Eight touch-sensitive skirt pieces surround a round robot base at a 45 degree pitch. This one covers a drive wheel. Sixty a year.

Radii are from the robot's axis, heights from the floor:
- It hangs from the deck's underside, at 126 mm, by two 2.9 mm screws at 148 mm out and 9 mm to each side of its centreline.
- The floor plate's edge, at 163 mm radius and 16 to 18 mm high, is its stop. It should meet this after 3.5 mm of travel.
- A switch roller sits at each seam, about 21 mm high, touching both neighbours at 166.5 mm radius. It trips after 2 mm.
- The tyre reaches 154 mm radius and 100 mm height.
- A fixed rim lies above 128 mm. Floor clearance is at least 10 mm, and the base's diameter at most 360 mm.
- The 16 kg robot may meet a wall at 0.3 m/s. The piece must return by itself. Painted look, indoors.

Skirt, hinge and switch feet can be one piece if the hinge is a flexing leaf, so I print it in PA12 powder and paint it.

The leaf is 30 mm wide, 2.4 mm thick and about 15 mm long. Full travel turns it by 3.5 / 107 = 0.033 rad, a strain of 1.2 x 0.033 / 15 = 0.26 %, which nylon survives repeatedly. Its screw block sits above the tyre.

Two feet run out to the seams, so a push near either end reaches a roller. They then stop on the floor plate, which takes the blow instead of the leaf.

The skirt spans 44.4 degrees, leaving a narrow seam, with a 2 mm wall. It widens downward by 2 degrees, so a wall touches it low, where the leaf has most leverage. Three hollow pads stand 3 mm proud, and the middle one has a sunk panel; both are styling. The widest point is about 354 mm across the base.

CAD program (build123d, mm):

```python
"""Side bumper. The eighth over a wheel, with a sunk panel in its middle pad."""

import math
from build123d import *

PLATE = 2
PILOT = {2.2: 1.7, 2.9: 2.2}
BASE_R, SKIRT_R, SKIRT_Z, SKIRT_WALL = 175, 172, (13, 127.5), 2
BUMPERS, BUMPER_SPAN, PAD_SPAN, PAD_Z = 8, 44.4, 12.6, (17, 124)
SIDE_PANEL_SPAN, SIDE_PANEL_Z = 10, (76, 119)  # sunk into the pad over each wheel
LEAF_W, LEAF_T, BUMPER_SCREW, BUMPER_TRAVEL, FOOT_ANGLES = 30, 2.4, (148, 9), 3.5, (5, BUMPER_SPAN / 2)  # the feet run out to the seams
SKIRT_SPLAY = 2  # the skirt widens downward about its mid height, so that a wall meets a bumper's foot, all through its travel
CHASSIS_R = 163
CHASSIS_Z = 16
DECK_Z = 126
SWITCH = (10, 20, 6.4)
ADD = Mode.ADD
CUT = Mode.SUBTRACT
APART = Mode.PRIVATE


def tan(angle):
    return math.tan(math.radians(angle))


def prism(sketch, z0, z1, mode=ADD, on=Plane.XY):
    extrude(on.offset(z0) * sketch, z1 - z0, dir=on.z_dir, mode=mode)


def rod(d, z0, z1, at=((0, 0),), mode=ADD, on=Plane.XY):
    with BuildSketch(mode=APART) as s:
        with Locations(*at):
            Circle(d / 2)
    prism(s.sketch, z0, z1, mode, on)


def bar(x, y, z, mode=ADD):
    with Locations((sum(x) / 2, sum(y) / 2, sum(z) / 2)):
        Box(abs(x[1] - x[0]), abs(y[1] - y[0]), abs(z[1] - z[0]), mode=mode)


def shape(points, radius=0):
    with BuildSketch(mode=APART) as s:
        Polygon(*points, align=None)
        if radius:
            fillet(s.vertices(), radius)
    return s.sketch


CHASSIS_TOP = CHASSIS_Z + PLATE


def splayed(r, z):
    return r + (sum(PAD_Z) / 2 - z) * tan(SKIRT_SPLAY)


def arc_band(r0, r1, z0, z1, span, mode=ADD, turn=0, bevel=0):
    """A part of a splayed ring about z, centred on the angle turn."""
    points = [(splayed(r, z), z) for r, z in ((r0, z0), (r1 - bevel, z0), (r1, z0 + bevel), (r1, z1 - bevel), (r1 - bevel, z1), (r0, z1))]
    revolve(Rot(0, 0, turn - span / 2) * (Plane.XZ * shape(list(dict.fromkeys(points)))), Axis.Z, span, mode=mode)


LEAF_ROOT, LEAF_Z, FOOT_Z = BUMPER_SCREW[0] + 5, (DECK_Z - 2 - LEAF_T, DECK_Z - 2), (CHASSIS_Z - 1, CHASSIS_TOP + SWITCH[2] - 1)


def make_bumper():
    """An eighth of the skirt with three pads. It hangs on a leaf under the deck; each foot presses the switch at its seam, then stops on the chassis."""
    inner = SKIRT_R - SKIRT_WALL
    with BuildPart() as p:
        arc_band(inner, SKIRT_R, *SKIRT_Z, BUMPER_SPAN)
        for k in (-1, 0, 1):
            arc_band(inner + 1, BASE_R, *PAD_Z, PAD_SPAN, turn=k * 120 / BUMPERS, bevel=2)
            arc_band(inner - 1, BASE_R - SKIRT_WALL, PAD_Z[0] + 10, PAD_Z[1] - 6, PAD_SPAN - 1.6, CUT, k * 120 / BUMPERS)
        bar((LEAF_ROOT, splayed(inner, LEAF_Z[0]) + 0.5), (-LEAF_W / 2, LEAF_W / 2), LEAF_Z)
        bar((LEAF_ROOT - 10, LEAF_ROOT), (-LEAF_W / 2, LEAF_W / 2), (DECK_Z - 9, DECK_Z))
        rod(PILOT[2.9], DECK_Z - 9, DECK_Z, [(BUMPER_SCREW[0], way * BUMPER_SCREW[1]) for way in (-1, 1)], CUT)
        foot = [(r, z) for r, zs in ((CHASSIS_R + BUMPER_TRAVEL, FOOT_Z[::-1]), (splayed(inner, FOOT_Z[0]) + 0.5, FOOT_Z)) for z in zs]
        for start in (-FOOT_ANGLES[1], FOOT_ANGLES[0]):
            revolve(Rot(0, 0, start) * (Plane.XZ * shape(foot)), Axis.Z, FOOT_ANGLES[1] - FOOT_ANGLES[0])
    return p.part


low, high = SIDE_PANEL_Z
with BuildPart() as p:
    add(make_bumper())
    arc_band(SKIRT_R - SKIRT_WALL, BASE_R - 1, low - SKIRT_WALL, high + SKIRT_WALL, PAD_SPAN - 1.2)
    arc_band(SKIRT_R, BASE_R + 1, low, high, SIDE_PANEL_SPAN, CUT)

result = p.part
```
